A servo motor's front end bolts to an oil-filled gearbox, and this part closes it and carries the main bearing; 4,000 are needed a year. All positions run back from the mounting face. The gearbox has a 95 mm bore and four M10 threads on a 200 mm circle, and the motor must push itself out of that bore for repair. A 35 x 52 x 7 shaft seal sits from -9 to -2 mm, and a 6207 bearing (72 x 17) from 14 to 31 mm, held by a plate with four M5 on an 85 mm circle. The housing starts at 34 mm with a 166 mm bore, four M10 threads at (-45, 80) and its quarter turns, and a 5 mm dowel at (45, 80). The winding reaches forward to 26.5 mm. Pinion load on the bearing peaks at 6.1 kN, and oil behind the seal must be detectable from the side.

The shape is a dished wall with a hub, so I cast it in A356 in a gravity die and turn it from both sides. The bearing seat, hub face and housing register are cut in one chucking, which keeps them true to each other. The hub ends 0.2 mm short of the bearing's face, so the plate always clamps the ring.

Four ribs tie the hub to the rim over a 7 mm web. They stop at 21 mm, 5.5 mm short of the winding. The ears are 14 mm thick under the screw seats, and two of their holes are tapped M14 for jacking screws.

The 95 h6 spigot is 10 mm long. Round it lies a groove 2.3 mm deep for a 3 mm O-ring, squeezed by 23%. A 5 mm passage runs from a G1/4 port to the room between seal and bearing, where leaked oil collects. The housing screws' heads sink into pockets 24 mm deep, clear of the gearbox.

The model, in CadQuery:

```python
"""Front shield."""

import math
import cadquery as cq

HALF = 89
LOBE_X, LOBE_Y, LOBE_R = 45, 80, 9
FLANK = LOBE_X + LOBE_R
ROOT_R = 3
FRONT_L = 34
STOCK, DRAFT_OUT, DRAFT_IN, CAST_R = 1, 0.9, 2, 1.5
LEAD = 0.5
BOLT_CIRCLE, BOLT_HOLE, JACK_THREAD, SEAT_D = 200, 12, 14, 22
EAR_R, EAR_T, EAR_KINK = 12.5, 14, 47
SHOULDER_FLANK, SHOULDER_R, SHOULDER_END = 59, 4, 28
SPIGOT_D, SPIGOT_L = 95, 10
FLANGE_RING = 102
CORD_GROOVE_W, CORD_GROOVE_DEPTH = 4, 2.3
FRONT_POCKET_W, FRONT_POCKET_L = 19, 24
PORT_Z = 10
PORT_THREAD = 13.16
PORT_DRILL = 11.8
PORT_DEPTH, PORT_THREAD_L, PASSAGE_D, PASSAGE_L = 15, 12.5, 5, 58
REGISTER_D, REGISTER_L, REGISTER_PLAY, SHIELD_BORE = 166, 7, 0.04, 156
REGISTER_GROOVE_D = 163
REGISTER_GROOVE_W = 2.7
REGISTER_GROOVE_AT = 2
WEB_T, RIB_T, RIB_TOP = 7, 5, 21
LOBE_CORE_D, LOBE_CORE_L = 11, 22
SEAL_D, SEAL_W, SEAL_STOP_D = 52, 7, 48
SEAL_Z = -SPIGOT_L + 1
LEAK_ROOM_D, HUB_D = 64, 84
FRONT_BEARING, FRONT_BEARING_Z = (35, 72, 17), 14  # 6207
PLATE_Z = FRONT_BEARING_Z + FRONT_BEARING[2]
PLATE_CIRCLE = 85
PLATE_BOSS_D = 12
PLATE_NIP = 0.2  # more than the 0.12 by which a 6207 may be narrow
DOWEL_HOLE = 5.2
DOWEL_DEPTH = 7
PLATE_THREAD_L = 12
CLEARANCE = {4: 4.5, 5: 5.5, 6: 6.6, 8: 9, 10: 11}
PITCH = {4: 0.7, 5: 0.8, 6: 1, 8: 1.25, 10: 1.5, 14: 2}


def polar(r, angle):
    return r * math.cos(math.radians(angle)), r * math.sin(math.radians(angle))


def swung(point, angle):
    c, s = polar(1, angle)
    return (point[0] * c - point[1] * s, point[0] * s + point[1] * c, *point[2:])


def circle_of(d, count, start=0):
    return [polar(d / 2, start + 360 * k / count) for k in range(count)]


def lean(length, angle):
    return length * math.tan(math.radians(angle))


QUARTERS = (0, 90, 180, 270)
MOUNT_HOLES = circle_of(BOLT_CIRCLE, 2, 135)
JACK_HOLES = circle_of(BOLT_CIRCLE, 2, 45)
FRONT_SCREWS = [swung((-LOBE_X, LOBE_Y), a) for a in QUARTERS]
FREE_LOBES = [swung((LOBE_X, LOBE_Y), a) for a in QUARTERS]
DOWEL_AT = (LOBE_X, LOBE_Y)
PLATE_SCREWS = circle_of(PLATE_CIRCLE, 4, 45)

EAR_CENTRE = polar(BOLT_CIRCLE / 2, 45)
EAR_FALL = math.degrees(math.atan2(HALF - EAR_CENTRE[1], EAR_CENTRE[0] - EAR_KINK)
                        - math.asin(EAR_R / math.dist((EAR_KINK, HALF), EAR_CENTRE)))
BEYOND = 1.5 * HALF


def rounded(wire, corners):
    """The face within a flat wire; each corner is (x, y, radius)."""
    face = cq.Face.makeFromWires(wire)
    for x, y, r in corners:
        corner = min(face.Vertices(), key=lambda v: math.dist(v.toTuple()[:2], (x, y)))
        face = face.fillet2D(r, [corner])
    return face


def turned(points):
    """Half a section (radius, z), revolved."""
    return cq.Workplane("XZ").polyline(points).close().revolve(360, (0, 0, 0), (0, 1, 0))


def discs(places, d, z=0):
    return cq.Workplane("XY", origin=(0, 0, z)).pushPoints(places).circle(d / 2)


def lines(points):
    return [cq.Edge.makeLine(cq.Vector(*p), cq.Vector(*q)) for p, q in zip(points, points[1:])]


def lobed(z, inset, flank, crest):
    """The body's section; its sides fall away toward the ears."""
    half, flank = HALF - inset, flank - inset
    side = half - lean(flank - EAR_KINK, EAR_FALL)
    root = math.sqrt(half ** 2 - flank ** 2)
    root_angle = math.degrees(math.atan2(flank, root))
    edges, corners = [], []
    for a in QUARTERS:
        edges += lines([swung(p, a) for p in ((half, -EAR_KINK), (half, EAR_KINK), (side, flank), (root, flank))])
        edges.append(cq.Edge.makeCircle(half, angle1=a + root_angle, angle2=a + 90 - root_angle))
        edges += lines([swung(p, a) for p in ((flank, root), (flank, side), (EAR_KINK, half))])
        corners += [swung(p, a) for p in ((side, flank, crest - inset), (flank, side, crest - inset),
                                          (root, flank, ROOT_R + inset), (flank, root, ROOT_R + inset))]
    return rounded(cq.Wire.assembleEdges(edges), corners).moved(cq.Location((0, 0, z))).outerWire()


def drilled(d, depth, thread=0, thread_depth=0):
    """A blind hole downward from z = 0 with the drill's point; a thread is drawn at its major diameter."""
    mouth = [(thread / 2, 0), (thread / 2, -thread_depth), (d / 2, -thread_depth)] if thread else [(d / 2, 0)]
    return turned([(0, 0), *mouth, (d / 2, -depth), (0, -depth - lean(d / 2, 20))])


def tap_drill(thread):
    return round(thread - PITCH[thread] + 0.02, 1)


def tapped(thread, depth):
    return drilled(tap_drill(thread), depth + 3 * PITCH[thread], thread, depth)


def register_section(face, way):
    """Outside of a shield's register, from its tip to the face that it stands on."""
    r, groove, tip = (REGISTER_D - REGISTER_PLAY) / 2, REGISTER_GROOVE_D / 2, face + way * REGISTER_L
    near, far = face + way * REGISTER_GROOVE_AT, face + way * (REGISTER_GROOVE_AT + REGISTER_GROOVE_W)
    return [(r - LEAD, tip), (r, tip - way * LEAD), (r, far), (groove, far), (groove, near), (r, near), (r, face)]


def flange(z, height):
    """The flange's outline with its ears, drawn up from z with draft."""
    tip = (HALF + lean(EAR_KINK, EAR_FALL)) / (1 + lean(1, EAR_FALL))
    corner = [(HALF, EAR_KINK), (tip, tip), (EAR_KINK, HALF)]
    points = [cq.Vector(*swung(p, a)) for a in QUARTERS for p in corner]
    face = rounded(cq.Wire.makePolygon(points, close=True), [swung((tip, tip, EAR_R), a) for a in QUARTERS])
    solid = cq.Solid.extrudeLinear(face, cq.Vector(0, 0, height), DRAFT_OUT)
    return cq.Workplane(obj=solid).translate((0, 0, z))


def front_cores():
    """What the die's front half forms: screw pockets, lobe cores and the seal's bore."""
    seal = SEAL_D / 2 - STOCK
    cores = turned([(0, -SPIGOT_L - STOCK), (seal + 0.2, -SPIGOT_L - STOCK), (seal - 0.2, SEAL_Z + SEAL_W - STOCK),
                    (SEAL_STOP_D / 2 - STOCK, SEAL_Z + SEAL_W - STOCK), (SEAL_STOP_D / 2 - STOCK - 0.1, 0), (0, 0)])
    cores = cores.union(discs(FREE_LOBES, LOBE_CORE_D, -STOCK).extrude(LOBE_CORE_L, taper=DRAFT_IN))
    # Pockets round screw heads, open toward the outside
    pocket = (
        cq.Workplane("XY", origin=(-LOBE_X, LOBE_Y + FRONT_POCKET_W / 2, -STOCK))
        .slot2D(2 * FRONT_POCKET_W, FRONT_POCKET_W, 90)
        .extrude(FRONT_POCKET_L + STOCK, taper=DRAFT_IN)
    )
    for a in QUARTERS:
        cores = cores.union(pocket.rotate((0, 0, 0), (0, 0, 1), a))
    return cores


def front_shield_casting():
    rear, tip, hub_end = FRONT_L + STOCK, FRONT_L + REGISTER_L + STOCK, PLATE_Z - PLATE_NIP + STOCK
    proud = lambda z: lean(z + STOCK, DRAFT_OUT) - 0.1
    bore, wall, seat = SHIELD_BORE / 2, REGISTER_D / 2 + STOCK, FRONT_BEARING[1] / 2 - STOCK
    middle, width = (HUB_D / 2 + bore) / 2, bore - HUB_D / 2 + 6

    # Ears, and the shoulders that blend into the housing's lobes
    shield = cq.Workplane("XY", origin=(0, 0, -STOCK)).rect(2 * BEYOND, 2 * BEYOND).extrude(EAR_T + 2 * STOCK)
    stations = ((EAR_T, SHOULDER_FLANK, SHOULDER_R), (SHOULDER_END, SHOULDER_FLANK, SHOULDER_R), (rear, FLANK + STOCK, LOBE_R - 1))
    shield = shield.union(cq.Solid.makeLoft([lobed(z, proud(z), flank, crest) for z, flank, crest in stations], True))
    shield = shield.intersect(flange(-STOCK, FRONT_L + 2 * STOCK))

    # Spigot and register
    shield = shield.union(discs([(0, 0)], SPIGOT_D + 2 * STOCK + 0.4, -STOCK).extrude(-SPIGOT_L, taper=DRAFT_IN))
    shield = shield.union(discs([(0, 0)], 2 * wall + 0.4, rear).extrude(REGISTER_L, taper=DRAFT_IN))

    # Room for the end turns, round the bearing's hub
    room = turned([(0, tip), (bore, tip), (bore - lean(tip - WEB_T, DRAFT_IN), WEB_T),
                   (HUB_D / 2 + lean(hub_end - WEB_T, DRAFT_IN), WEB_T), (HUB_D / 2, hub_end), (0, hub_end)])
    shield = shield.cut(room.edges("<Z").fillet(2 * CAST_R))
    boss_l = hub_end - WEB_T + 1
    shield = shield.union(
        discs(PLATE_SCREWS, PLATE_BOSS_D + 2 * lean(boss_l, DRAFT_IN), WEB_T - 1).extrude(boss_l, taper=DRAFT_IN)
    )
    web = cq.Workplane("XY", origin=(0, 0, WEB_T - 1))
    shield = shield.union(
        web.polarArray(middle, 45, 360, 4).rect(width, RIB_T + 1).extrude(RIB_TOP - WEB_T + 1, taper=DRAFT_IN)
    )

    # Boss of the port and its passage
    neck, head = (PASSAGE_D + 7) / 2, (PORT_THREAD + 8) / 2
    start, step, end = middle - width / 2, bore - 10, bore + 6
    shield = shield.union(
        web.polyline([(-neck, start), (neck, start), (neck, step), (head, step),
                      (head, end), (-head, end), (-head, step), (-neck, step)])
        .close()
        .extrude(PORT_Z + PORT_THREAD / 2 + 4 - WEB_T, taper=DRAFT_IN)
    )

    # Leak room and bearing bore
    leak_room = turned([(0, 0), (LEAK_ROOM_D / 2 - 0.7, 0), (LEAK_ROOM_D / 2, FRONT_BEARING_Z + STOCK),
                        (seat - 0.4, FRONT_BEARING_Z + STOCK), (seat + 0.2, hub_end), (0, hub_end)])
    shield = shield.cut(leak_room.edges("<Z").fillet(CAST_R))
    shield = shield.cut(front_cores())
    return shield.cut(
        discs(MOUNT_HOLES + JACK_HOLES, BOLT_HOLE - 2 * STOCK, EAR_T + STOCK).extrude(-EAR_T - 2 * STOCK, taper=DRAFT_IN)
    )


PORT_PLANE = cq.Plane(origin=(0, HALF, PORT_Z), xDir=(1, 0, 0), normal=(0, 1, 0))
FLANGE_GROOVE_D = FLANGE_RING + 1 + CORD_GROOVE_W  # the ring is stretched by 1, so that it stays in

spigot, seal, seat, stop = SPIGOT_D / 2, SEAL_D / 2, FRONT_BEARING[1] / 2, SEAL_STOP_D / 2
tip, hub_end, ring = FRONT_L + REGISTER_L, PLATE_Z - PLATE_NIP, SHIELD_BORE / 2 - 4
shield = front_shield_casting()

# Turned: seal bore, spigot and mounting face; register, hub and bearing seat
shield = shield.cut(turned([
    (0, 1), (stop, 1), (stop, SEAL_Z + SEAL_W), (seal, SEAL_Z + SEAL_W), (seal, -SPIGOT_L + LEAD), (seal + LEAD, -SPIGOT_L),
    (spigot - 1, -SPIGOT_L), (spigot, 1 - SPIGOT_L), (spigot, 0), (BEYOND, 0), (BEYOND, -2 * SPIGOT_L), (0, -2 * SPIGOT_L)]))
shield = shield.cut(turned([
    (0, FRONT_BEARING_Z), (seat, FRONT_BEARING_Z), (seat, hub_end - LEAD), (seat + LEAD, hub_end), (ring, hub_end), (ring, tip),
    *register_section(FRONT_L, 1), (BEYOND, FRONT_L), (BEYOND, 2 * tip), (0, 2 * tip)]))
shield = shield.cut(
    cq.Workplane("XY")
    .circle((FLANGE_GROOVE_D + CORD_GROOVE_W) / 2)
    .circle((FLANGE_GROOVE_D - CORD_GROOVE_W) / 2)
    .extrude(CORD_GROOVE_DEPTH)
)

# Mounting holes with their seats; two take the jacking screws
shield = shield.cut(discs(MOUNT_HOLES, BOLT_HOLE).extrude(FRONT_L))
shield = shield.cut(discs(JACK_HOLES, JACK_THREAD).extrude(FRONT_L))
shield = shield.cut(discs(MOUNT_HOLES + JACK_HOLES, SEAT_D, EAR_T).extrude(FRONT_L))
shield = shield.cut(discs(FRONT_SCREWS, CLEARANCE[10], FRONT_POCKET_L - 1).extrude(FRONT_L))
for x, y in PLATE_SCREWS:
    shield = shield.cut(tapped(5, PLATE_THREAD_L).translate((x, y, hub_end)))
shield = shield.cut(drilled(DOWEL_HOLE, DOWEL_DEPTH).translate((*DOWEL_AT, FRONT_L)))
port = drilled(PORT_DRILL, PORT_DEPTH, PORT_THREAD, PORT_THREAD_L)
shield = shield.cut(cq.Workplane(obj=port.val().moved(PORT_PLANE.location)))
shield = shield.cut(cq.Workplane(PORT_PLANE).circle(PASSAGE_D / 2).extrude(-PASSAGE_L))

result = shield
```
